The lift drive of a gantry's mast is bolted to an upright plate, 252 mm high and 20 mm thick, that stands on a deck. Its pinion overhangs the plate and would bend it. Design the prop that holds the plate square.

Datum: the corner between the plate's inner face and the deck's top; x points away from the plate, z up.

- The pinion's teeth are centred at x = 86. Its axis is at z = 137, 78 mm in front of the prop's middle. It presses down with up to 17 kN at peak torque.
- M12 screws come up through the deck at x = 46, 91 and 166. They enter up to 25 mm.
- The deck ends at a side wall at x = 192.
- An M18 proximity sensor must be held at x = 129, z = 60, pointing along the deck, square to x.
- The prop is joined to the plate permanently, and the pair must stand without rocking.
- 12 a year.

The prop works best if the pinion's force falls inside its foot. So the foot runs 186 mm out from the plate, well past the teeth at 86 mm. The plate carries the force across the 78 mm between pinion and rib.

It is a triangle-like rib of 20 mm S235, laser-cut and welded to the plate over 247 mm of height. The worst section is level with the pinion's axis, where it is 111 mm wide. The force there is 30 mm off centre: 17,000 / 2,220 + 17,000 × 30 / 41,000 = 20 N/mm². The thickness is chosen for stiffness and for the M12 threads in its lower edge, which leave 4 mm on each side.

The threads are 26 mm deep. After welding, the foot is milled together with the plate's, so both sit flat on the deck. The sensor gets an M18 × 1 thread in the rib, which saves a bracket.

CAD program (build123d, mm):

```python
"""Lift rib. The brief's datum lies at x = -86, z = 938 here, and the rib's middle at y = 0."""

from build123d import *

COARSE = {4: 0.7, 5: 0.8, 6: 1, 8: 1.25, 10: 1.5, 12: 1.75, 16: 2, 20: 2.5}


def grid(us, vs):
    return [(u, v) for u in us for v in vs]


MAST_BUFFER = (40, 30, 8, 18)
SENSOR_D = 18
PAD_T = 12
BLOCK_H = 42
SHIM_T = 2
MAST = 140
CHEEK_X = MAST / 2 + PAD_T + BLOCK_H + SHIM_T
SIDE_T = 20
SIDE_IN = CHEEK_X - SIDE_T
LIFT_DECK_Z = (918, 938)
LIFT_PLATE_TOP = 1190
LIFT_RIB_Y, LIFT_RIB_X, LIFT_RIB_TOE = 210, (SIDE_T - SIDE_IN, -50, 100), 965  # props the lift plate under its pinion: root, knee and toe
LIFT_RIB_SCREWS = grid((-40, 5, 80), [LIFT_RIB_Y])
LUG_X = 43
LIFT_WARNING = 30
LIFT_LIMIT_ZS = (LIFT_DECK_Z[0] - MAST_BUFFER[1] - LIFT_WARNING, LIFT_DECK_Z[1] + MAST_BUFFER[1] + LIFT_WARNING)
DOWN = (Align.CENTER, Align.CENTER, Align.MAX)
WAYS = {"+x": (1, 0, 0), "-x": (-1, 0, 0), "+y": (0, 1, 0), "-y": (0, -1, 0), "+z": (0, 0, 1), "-z": (0, 0, -1)}


def on(face, level, points):
    """Places on the face that looks that way, with z pointing out of it. Points give the other two coordinates."""
    k = "xyz".index(face[1])
    return [Location(Plane((*p[:k], level, *p[k:]), x_dir=(0, 1, 0) if k == 0 else (1, 0, 0), z_dir=WAYS[face])) for p in points]


def circles(points, d):
    with Locations(*points):
        Circle(d / 2, mode=Mode.SUBTRACT)


def holes(places, d, depth):
    with Locations(*places):
        Cylinder(d / 2, depth, align=DOWN, mode=Mode.SUBTRACT)


def tapped(places, d, depth):
    """Blind thread; the core hole goes three pitches deeper."""
    holes(places, d, depth)
    holes(places, d - COARSE[d], depth + 3 * COARSE[d])


(root, knee, toe), base, top = LIFT_RIB_X, LIFT_DECK_Z[1], LIFT_PLATE_TOP - 5
with BuildPart() as part:
    with BuildSketch(Plane.XZ):
        Polygon((root, base), (toe, base), (toe, LIFT_RIB_TOE), (knee, top), (root, top), align=None)
        circles([(LUG_X, LIFT_LIMIT_ZS[1])], SENSOR_D)
    extrude(amount=SIDE_T / 2, both=True)
    tapped(on("-z", base, [(x, 0) for x, _ in LIFT_RIB_SCREWS]), 12, 26)

result = part.part
```
